Two of these plates, one on each side, hinge the backrest of a reclining massage chair to its seat. With the hinge axis as origin, u up the back and v toward the sitter (mm), the plate holds a plain bearing of 14 mm outside diameter at (0,0), takes the end of a 40 x 40 mm cross tube centred at (−5,−125) on its inner face, and carries the back's side tube, whose 20 mm wide underside lies at v = 8 and starts at u = 145; the seat's fixed plate stands 1.5 mm outside it. The recline actuator pushes on the cross tube off centre, so one plate may have to pass 500 N m into its side tube; the chair stands indoors, and 4,000 plates are needed a year.

The plate is a flat bell crank: the actuator's push comes in at the bottom, turns about the bearing and leaves along the side tube. A flat 5 mm piece of S235 does that. Laser cutting needs no tool at 4,000 a year; the bearing's hole is then reamed to 14 mm, and the plate is welded and powder coated with its frame.

Its upper edge steps down to v = 8 and runs on to u = 250, which gives 105 mm of weld under the side tube. Round the bearing at least 15 mm of steel remains. The lower edge slopes from the cross tube up to the far end, since the moment falls that way.

The hardest-worked section is where the side tube starts. There the plate is 83 mm deep: 500,000 / (5 × 83² / 6) = 87 MPa, well under the 235 MPa yield. A triangular window takes out metal near the middle of the depth, where it carries little.

CAD program (CadQuery, mm):

```python
"""Back plate."""

import cadquery as cq

PLATE = 5
BUSH_D = 14
BACK_PLATE = [(-24, 22, 20), (50, 22, 10), (70, 8, 10), (250, 8, 2), (250, -25, 20), (36, -128, 20), (24, -151, 10), (-32, -151, 15)]
WINDOW = [(20, -35, 10), (140, -35, 6), (20, -95, 8)]


def prism(corners, thick):
    """A flat piece with rounded corners (x, y, radius)."""
    body = cq.Workplane("XY").polyline([(x, y) for x, y, _ in corners]).close().extrude(thick)
    for x, y, r in corners:
        body = body.edges(cq.selectors.NearestToPointSelector((x, y, thick / 2))).fillet(r)
    return body


result = (
    prism(BACK_PLATE, PLATE)
    .cut(prism(WINDOW, PLATE))
    .faces(">Z")
    .workplane(origin=(0, 0, PLATE))
    .hole(BUSH_D)
)
```
